Behind the thrust bearings of an underwater propeller shaft, this part must keep the bearings' outer rings in place and hold the fixed ring of the inner shaft seal, against 30 bar from aft if the outer seal fails. With z counted aft along the shaft, the bearing housing has a 47 mm bore and ends at z 524 with six M4 threads on a 63 mm circle (one at 35°, the rest at 60° steps from 90°), the bearings end at z 516 under a 0.5 mm shim of 37 × 47 mm, and a 32 mm lock nut turns there out to z 522; the seal's ring is 33 mm in diameter and 7 mm long, and runs round an 18 mm shaft. An oil housing with a 42 mm bore, 9.5 mm deep, and a 71 mm flange clamps on from z 526.5, and 30 sets are built a year.

One turned piece does both jobs, so bearing bore and seal seat share an axis. Its front spigot, 46.96 mm across, reaches in to z 516.5 and meets the shim. A 38 mm bore inside it gives the turning nut 3 mm all round.

The 71 mm flange is only 2.5 mm thick, and its inner part backs the seal's ring. If the outer seal fails, a strip of web 8.5 mm long sees 3 × 8.5² / 2 × 6 / 2.5² = 104 MPa, about half the yield of 316. Aluminium would be strong enough but nearly three times as flexible, and the seal's face has to stay flat. 316 also needs no coating in the fits.

The rear boss, 41.96 mm across, centres the oil housing. Each spigot has a groove for a 2 mm O-ring, so neither joint relies on the flange's faces. A 30° lead eases the seal's ring into its bore.

The model, in CadQuery:

```python
"""Seal plate. Seats on the end of the bearing housing, holds the thrust bearings through a shim that is picked at assembly, and holds the inner face seal's seat."""

import math
import cadquery as cq


def circle_of(count, radius, start=0.0):
    """Places evenly spaced on a circle."""
    turns = [math.radians(start + 360 * k / count) for k in range(count)]
    return [(radius * math.cos(t), radius * math.sin(t)) for t in turns]


def keyed_circle(count, radius, start=0.0):
    """A bolt circle whose first hole stands 5 degrees on, so that its pieces fit one way only."""
    return circle_of(1, radius, start + 5) + circle_of(count, radius, start)[1:]


PILOT_PLAY = 0.04
EDGE = 0.5
SEAL_LEAD = (2, 1.15)
CLEARANCE = {2.5: 2.9, 3: 3.4, 4: 4.5, 5: 5.5, 6: 6.6, 8: 9}
GLAND = {2: (1.6, 2.7), 2.5: (2, 3.3), 3.5: (2.8, 4.7)}  # O-ring cord: depth and width of its groove
BEARINGS = {"6801": (12, 21, 5), "6706": (30, 37, 4), "6904": (20, 37, 9), "7204": (20, 47, 14)}
NOSE_END = (73, 524)
THRUST_Z = 488
THRUST_SHIM = (37, 46.9, 0.5)  # DIN 988, 37 x 47: bore, outside, thickness
CARRIER_FLANGE = (71, 531)
CARRIER_SCREWS = keyed_circle(6, 31.5, 30)
SEAL_PLATE_Z, SEAL_PLATE_BOSS, SEAL_PLATE_BORE, SEAL_PLATE_RINGS = 526.5, (42, 535.5), 38, (520, 531.5)
FACE_SEATS = (SEAL_PLATE_Z, 559)
FACE_SEAT = (33, 7)
SEAL_WEB_D = 21


def seal_groove(d, cord, z):
    """The groove for an O-ring, centred on z, on a spigot that enters a bore of d."""
    depth, width = GLAND[cord]
    return (
        cq.Workplane("XY", origin=(0, 0, z - width / 2))
        .circle(d / 2 + 0.5)
        .circle(d / 2 - depth)
        .extrude(width)
    )


def seal_lead(d, z, way):
    """The 30 degree mouth of a bore that takes a seal; way is +1 if the bore runs up from z."""
    return (
        cq.Workplane("XZ")
        .polyline([
            (0, z),
            (d / 2 + SEAL_LEAD[1], z),
            (d / 2, z + way * SEAL_LEAD[0]),
            (0, z + way * SEAL_LEAD[0]),
        ])
        .close()
        .revolve(360, (0, 0, 0), (0, 1, 0))
    )


THRUST_END_Z = THRUST_Z + 2 * BEARINGS["7204"][2]
SHIM_END_Z = THRUST_END_Z + THRUST_SHIM[2]

seat, (boss, end) = BEARINGS["7204"][1], SEAL_PLATE_BOSS

plate = (
    cq.Workplane("XY", origin=(0, 0, SHIM_END_Z))
    .circle((seat - PILOT_PLAY) / 2)
    .extrude(NOSE_END[1] - SHIM_END_Z)
    .faces(">Z").workplane()
    .circle(CARRIER_FLANGE[0] / 2)
    .extrude(SEAL_PLATE_Z - NOSE_END[1])
    .faces(">Z").workplane()
    .circle((boss - PILOT_PLAY) / 2)
    .extrude(end - SEAL_PLATE_Z)
    .faces("<Z or >Z").edges().chamfer(EDGE)
    .faces("<Z").workplane()
    .hole(SEAL_PLATE_BORE, NOSE_END[1] - SHIM_END_Z)
    .faces(">Z").workplane()
    .cboreHole(SEAL_WEB_D, FACE_SEAT[0], end - FACE_SEATS[0])
    .cut(seal_lead(FACE_SEAT[0], end, -1))
)

for d, z in zip((seat, boss), SEAL_PLATE_RINGS):
    plate = plate.cut(seal_groove(d, 2, z))

screw_holes = (
    cq.Workplane("XY", origin=(0, 0, NOSE_END[1]))
    .pushPoints(CARRIER_SCREWS)
    .circle(CLEARANCE[4] / 2)
    .extrude(SEAL_PLATE_Z - NOSE_END[1])
)

result = plate.cut(screw_holes)
```
